Fixed housing of the joint that turns a robot's arm about an upright axis. Datum: upper face of the output bearing; depths downward.
- Bearing: crossed roller, 80 x 120 x 16. A clamp ring 146 mm across presses it down with twelve M4 screws on a 133 circle, and must not touch the housing.
- Hub: turns with the bearing's inner ring. Its flange below the bearing, 90 across, reaches depth 18.5.
- Reducer: cup 63.5 across, inside the housing. Its fixed ring, 85 across, seats at depth 34, with twelve M4 on a 75 circle.
- Pedestal below: top face at depth 8, bore 144.05, six M5 threads on a 162 circle, outside 176.
- Loads: 400 N m tilting at peak (370 from the arm's shoulder drive, and up to 30 from the weight that hangs 66 mm off the axis); 170 N m about the axis at peak.
- The reducer's grease stays in; rain stays out.
- -20 to +60 °C.
- One per robot, 40 a year.

Bearing and reducer must share one axis, so one turned piece of 6061 holds both seats.

The bearing's seat is 14 mm deep for a 16 mm ring. It therefore stands 2 mm proud, and the clamp ring bears on it and not on the housing. Below it a recess 106 mm across and 3 mm deep leaves 0.5 mm under the hub's flange, and the bore then narrows to 66 mm round the reducer's cup. The 85 mm ring then sits in a pilot 4 mm deep, inside a neck 92 mm across.

Outside, a 6 mm flange rests on the pedestal and a 144 mm spigot, 10 mm long, centres it. The spigot also gives the clamp ring's M4 holes their depth: drilled 13.3 mm, they stay blind.

Liquid flange sealant goes on the pedestal's face, into the 0.2 mm gap under the clamp ring and on the reducer ring's seat. It keeps the rain out and the grease in.

Six M5 screws on 162 mm take the tilting moment at 4 x 400 / (6 x 0.162) = 1650 N each, which is light for M5. All the holes lie on bolt circles, so they are drilled in a jig.

The model, in FreeCAD:

```python
"""Turret flange."""

import math
import FreeCAD as App
import Part
from FreeCAD import Vector

Z = Vector(0, 0, 1)
LEAD_IN = 0.4  # chamfer at bores, spigots and shaft ends
SLIP = 0.05  # play of a pilot or a glued seat
CLAMP_GAP = 0.2  # left under a cap or cover, so that its screws load what it clamps


def polar(radius, degrees, centre=(0, 0)):
    return centre[0] + radius * math.cos(math.radians(degrees)), centre[1] + radius * math.sin(math.radians(degrees))


def circle_of(diameter, count, start=0):
    return [polar(diameter / 2, start + k * 360 / count) for k in range(count)]


def turned(*profile):
    """Revolves an outline of (radius, z) about Z."""
    points = [Vector(r, 0, z) for r, z in profile]
    face = Part.Face(Part.makePolygon(points + points[:1]))
    return face.revolve(Vector(0, 0, 0), Z, 360)


def spots(points, level):
    return [Vector(x, y, level) for x, y in points]


PITCH = {2: 0.4, 2.5: 0.45, 3: 0.5, 4: 0.7, 5: 0.8, 6: 1, 8: 1.25}
CLEARANCE = {2: 2.4, 2.5: 2.9, 3: 3.4, 4: 4.5, 5: 5.5, 6: 6.6, 8: 9}


def tap(size, length, grip, places, way):
    """Tapped holes that run from their places along the way, each with its core drilled deeper than the thread."""
    r, core = size / 2, (size - PITCH[size]) / 2
    depth = round(length - grip + 1.6 * PITCH[size], 1)
    drilled = round(depth + 1.7 * PITCH[size], 1)
    return [Part.makeCylinder(r, depth, p, way).fuse(Part.makeCylinder(core, drilled, p, way)) for p in places]


PEDESTAL_R = 88
FLANGE_PILOT = 144
RING_SKIRT = 1.8
SEAT_FACE = RING_SKIRT + CLAMP_GAP  # the output bearing stands so far out of its housing

# The turret joint's drive. Z runs from the output bearing's outer face into the housing.
bearing_outside, bearing_width = 120, 16  # crossed roller
seal_outside = 106
ring_thickness, ring_circle, ring_screw_length, ring_screws = 7, 133, 20, 12  # clamp ring
hub = 12  # thickness
spline_outside, spline_width, spline_circle = 85, 10, 75  # circular spline
spline_screw_size, spline_screw_length = 4, 55
cup_pitch_diameter, cup_length = 63.5, 22  # flexspline
motor_length = 22  # over the windings

spline_z = hub + cup_length
housing_z = spline_z + spline_width
windings_z = housing_z + 7
shield_z = windings_z + motor_length + 2
brake_z = shield_z + 4

# the output bearing's seat, the cup's room and the circular spline's seat
bearing_r = bearing_outside / 2
ledge = seal_outside / 2
cup = cup_pitch_diameter / 2 + 1.25
seat = (spline_outside + SLIP) / 2
mouth = spline_z + 4

flange = turned(
    # outside
    (PEDESTAL_R - 1, SEAT_FACE),
    (PEDESTAL_R, SEAT_FACE + 1),
    (PEDESTAL_R, 8),
    (FLANGE_PILOT / 2, 8),
    (FLANGE_PILOT / 2, 18 - 0.6),
    (FLANGE_PILOT / 2 - 0.6, 18),
    (64, 18),
    (64, 22 - 0.6),
    (64 - 0.6, 22),
    (46, 22),
    (46, mouth),
    # inside
    (seat + LEAD_IN, mouth),
    (seat, mouth - LEAD_IN),
    (seat, spline_z),
    (cup, spline_z),
    (cup, bearing_width + 3),
    (ledge, bearing_width + 3),
    (ledge, bearing_width),
    (bearing_r, bearing_width),
    (bearing_r, SEAT_FACE + LEAD_IN),
    (bearing_r + LEAD_IN, SEAT_FACE),
)

# the circular spline's screws
holes = tap(spline_screw_size, spline_screw_length, brake_z - spline_z,
            spots(circle_of(spline_circle, 12), spline_z), -Z)
# the clamp ring's screws
holes += tap(4, ring_screw_length, ring_thickness + SEAT_FACE,
             spots(circle_of(ring_circle, ring_screws), SEAT_FACE), Z)
# the flange's own screws
holes += [Part.makeCylinder(CLEARANCE[5] / 2, 8 - SEAT_FACE, p, Z)
          for p in spots(circle_of(162, 6, 30), SEAT_FACE)]

result = flange.cut(holes)
Part.show(result)
```
